A telescopic boom rests on a welded steel cradle at its front and rear. On the loaded side it needs one more support between them, and that is this part.

Use the turning axis as x = y = 0 and the top of the cradle's base plate as z = 0. A boom seat, 10 mm thick, has its underside at z = 245 mm and covers x = −260 to −130, y = −105 to −5. The boom tube above is centred at x = −225. As the guide blocks roll past, they press down with up to 3 kN.

Keep clear of two M10 bolt tips, 2 mm below the seat at x = −150, y = −25 and −85, and of a 16 mm peg on the base plate at (−205, −97). The plate has a 14 mm hole at (−200, −55). Two a year; damp air.

A short column under an off-centre load is best made as a tube. I use 80 × 40 × 4 mm S235 box, sawn square to 245 mm and welded at both ends.

It stands over the 14 mm hole, which vents it during welding. There the boom's centre is 25 mm to one side along x, so the 80 mm side lies that way. Compression is 3000 N / 855 mm² = 3.5 MPa, and the offset adds 3000 × 25 / 16 200 = 4.6 MPa. Strength is ample; the width is there to support the seat.

The tube ends at x = −160, which leaves 5 mm to the bolt tips, and at y = −75, 14 mm from the peg. It needs no holes of its own.

The part in build123d (millimetres):

```python
"""Upright, drawn with its own middle at x = y = 0 and its foot at z = 0; from the turning axis it stands at x = -200, y = -55."""

from build123d import *

HUB_Z = (1722, 1790)
BOOM_Z = 2055
CRADLE_T = 10
CRADLE_Z = HUB_Z[1] + CRADLE_T
SEAT = (130, 100, 10)
UPRIGHT = (80, 40, 4)


def box_section(plane, w, h, wall, r=None):
    r = r or 2 * wall
    with BuildSketch(plane, mode=Mode.PRIVATE) as sketch:
        RectangleRounded(w, h, r)
        RectangleRounded(w - 2 * wall, h - 2 * wall, r - wall, mode=Mode.SUBTRACT)
    return sketch.sketch


with BuildPart() as tube:
    extrude(box_section(Plane.XY, *UPRIGHT), BOOM_Z - SEAT[2] - CRADLE_Z)

result = tube.part
```
